- This is the ear on the right of a toy unicorn's head, seen from the front. Its inner side faces forward.
- Datum: a point on the head's skin, 17.5 mm from the toy's middle. The ear's axis rises outward from it at 33 degrees.
- The head is split front to rear through that axis. Its two halves close round an oval hole, 9.4 mm high and 6.5 mm deep, with its middle 0.15 mm below the axis.
- Inside, the wall has a flat face 12 mm high, 3.1 mm in from the datum and with its middle 0.5 mm above the axis. A rib in the rear half faces it, 4.8 mm in.
- The ear may reach 35 mm from the toy's middle.
- 70 N along the axis, and 70 N forward or backward, must not pull it off.
- 200,000 a year.

The gap between flat face and rib is 1.7 mm where the head is split. The flange is 1.5 mm thick at its ends and, for draft, 1.6 mm in the middle, so it fits with 0.05 mm a side and stays put until the head is shut. The flange measures 9.2 × 11.6 mm and bears on about 50 mm² round the hole: 70 / 50 = 1.4 MPa. No glue is needed.

The ear is a leaf 17 mm long, about 12 mm wide and 7 mm thick. A scoop up to about 4 mm deep forms the forward-facing hollow and thins the middle of the moulding. A second hollow from the flange side cores the neck.

A pull across the tip is the hard case. It gives 70 × 17 / 33 = 36 MPa at the neck, which is close to the yield of ABS. I accept this for the slim root, and it has to be tested.

Injection-moulded ABS gives the curved shape and the flange in one piece.

The part in CadQuery (millimetres):

```python
"""Right ear, drawn level: the origin is the datum, x runs out along the ear's axis and y to the rear."""

import math
import cadquery as cq

DRAFT = math.tan(math.radians(0.6))
LEAD = 0.3  # lead-in chamfers
PLAY = 0.1
EAR = [(-0.5, -4.7, 4.4, 3.1), (1, -5.6, 5, 3.3), (3, -6.2, 5.7, 3.4), (5.5, -6.1, 6.1, 3.4), (8, -5.3, 6, 3.3), (11, -3.7, 5.4, 2.9), (14, -1.7, 4.4, 2.1),
       (16, -0.1, 3.5, 1.3), (16.9, 0.9, 2.7, 0.7), (17.2, 1.5, 2.1, 0.25)]  # along, lower edge, upper edge, half thickness
EAR_HOLLOW = [(2.1, 0.2, 0.4, -3.4), (2.8, 0.2, 2.6, -1.7), (4.3, 0.3, 4.1, -0.2), (6.4, 0.4, 4.9, 0.6), (8.7, 0.7, 4.8, 0.6), (10.9, 1, 3.9, 0), (12.7, 1.2, 2.6, -1), (13.9, 1.3, 0.9, -2.6)]  # along, middle, half width, crease
EAR_SEAT, EAR_FLANGE, EAR_FLANGE_UP = -3.1, (1.5, 9.2, 11.6), 0.5  # flat seat in the shells; the flange along, across and high, and its middle
EAR_FLANGE_BACK = EAR_SEAT - PLAY - EAR_FLANGE[0]
EAR_CORE = [(EAR_FLANGE_BACK - PLAY, -3, 2.8, 1.4), (1.8, -2.7, 2.5, 1.1)]


def section(x, z):
    """A workplane square to the ear's axis, its own x pointing up."""
    return cq.Workplane(cq.Plane(origin=(x, 0, z), xDir=(0, 0, 1), normal=(1, 0, 0)))


def leaf_form(rows, ruled=False):
    """A smooth body along x through ellipses (x, lower edge, upper edge, half thickness)."""
    wires = [section(x, (low + high) / 2).ellipse((high - low) / 2, thick).val() for x, low, high, thick in rows]
    return cq.Workplane(obj=cq.Solid.makeLoft(wires, ruled))


def ear_neck(x0, x1):
    """The section of the ear's root, along the ear's axis."""
    _, low, high, thick = EAR[0]
    return section(x0, (low + high) / 2).ellipse((high - low) / 2, thick).extrude(x1 - x0)


hollow_wires = []
for x, middle, half, crease in EAR_HOLLOW:
    side, bulge = 1.08 * half, (0.62 * half, 1.5 - 0.62 * crease)
    hollow_wires.append(
        section(x, middle)
        .moveTo(0, -crease)
        .threePointArc(bulge, (side, 4))
        .lineTo(-side, 4)
        .threePointArc((-bulge[0], bulge[1]), (0, -crease))
        .close()
        .val()
    )
hollow = cq.Workplane(obj=cq.Solid.makeLoft(hollow_wires))

tip_y = EAR_FLANGE[1] / 2
tip = EAR_FLANGE[0] / 2
root = tip + tip_y * DRAFT
outline = (
    cq.Workplane("YZ", origin=(0, 0, EAR_FLANGE_UP))
    .rect(EAR_FLANGE[1] + PLAY, EAR_FLANGE[2])
    .extrude(2 * EAR_FLANGE_BACK)
    .edges("|X")
    .fillet(2.2)
)
flange = (
    cq.Workplane("XY", origin=(EAR_FLANGE_BACK + EAR_FLANGE[0] / 2, 0, 0))
    .polyline([(-tip, -tip_y), (tip, -tip_y), (root, 0), (tip, tip_y), (-tip, tip_y), (-root, 0)])
    .close()
    .extrude(EAR_FLANGE[2], both=True)
    .faces("<Y or >Y")
    .edges("|Z")
    .chamfer(LEAD)
    .intersect(outline)
)

ear = (
    leaf_form(EAR)
    .cut(hollow)
    .union(ear_neck(EAR_SEAT - LEAD, EAR[0][0]))
    .union(flange)
    .cut(leaf_form(EAR_CORE, ruled=True))
)

result = ear
```
